- The hub joins a sheet-metal impeller to a motor shaft in a humid culture chamber, and lets staff remove both by hand for cleaning.
- Datum: the shoulder where the shaft's flat begins.
- Shaft: 5.97 mm across, with a flat 2.17 mm from its axis. The flat runs 12 mm from the shoulder to the shaft's end; an M4 thread goes on for another 12 mm.
- A thumb nut, 9.2 mm high with an 8 mm pressing face, clamps the hub against the shoulder.
- Impeller: a stainless disc 0.8 mm thick with a 10.1 mm hole. Its front face lies 2 mm in front of the shoulder. Its blades begin 32 mm from the axis and end at 55 mm.
- Drive: 3 W at 1,500 rpm.
- It meets moist air at 37 °C, dry heat at 180 °C and 70 % ethanol.
- 2,000 a year are needed.

Without tools, the hub must slide on, turn with the shaft and hold the impeller square. It is turned from 304 stainless bar, which can be welded to a stainless impeller and stands the damp and the heat. The bore is then broached to a D.

The bore is 6.02 mm with its flat 2.2 mm from the axis, so it slides on with 0.05 mm of play. The flat takes the torque, about 3 / 157 = 0.019 N m at speed, and needs no set screw.

The hub is 14 mm long, 2 mm more than the shaft's flat. The nut therefore presses on the hub and never on the shaft's end, and 10 mm of thread remains for its 9.2 mm. Over the 12 mm on the shaft, the play would let the blade tips wobble by only 0.05 / 12 × 55 = 0.23 mm.

A spigot 10 mm across and 2 mm long centres the impeller and stands 1.2 mm through it for the weld. The 16 mm body forms a shoulder 3 mm wide that squares the disc.

CAD program (CadQuery, mm):

```python
"""Fan hub. The nut presses on the face at z = 0; the datum, the shaft's shoulder, is at z = 14."""

import math

import cadquery as cq

HUB_D = 16
HUB_L = 12
SPIGOT_D = 10
SHAFT_D = 6
SHAFT_FLAT = 2.2
SPIGOT_L = 2

end = HUB_L + SPIGOT_L
hub = (
    cq.Workplane("XY")
    .circle(HUB_D / 2)
    .extrude(HUB_L)
    .faces(">Z")
    .workplane()
    .circle(SPIGOT_D / 2)
    .extrude(SPIGOT_L)
)

# slides onto the shaft's flat
bore_r = SHAFT_D / 2 + 0.01
flat_y = math.sqrt(bore_r**2 - SHAFT_FLAT**2)
bore = (
    cq.Workplane("XY")
    .moveTo(SHAFT_FLAT, flat_y)
    .threePointArc((-bore_r, 0), (SHAFT_FLAT, -flat_y))
    .close()
    .extrude(end)
)

result = hub.cut(bore)
```
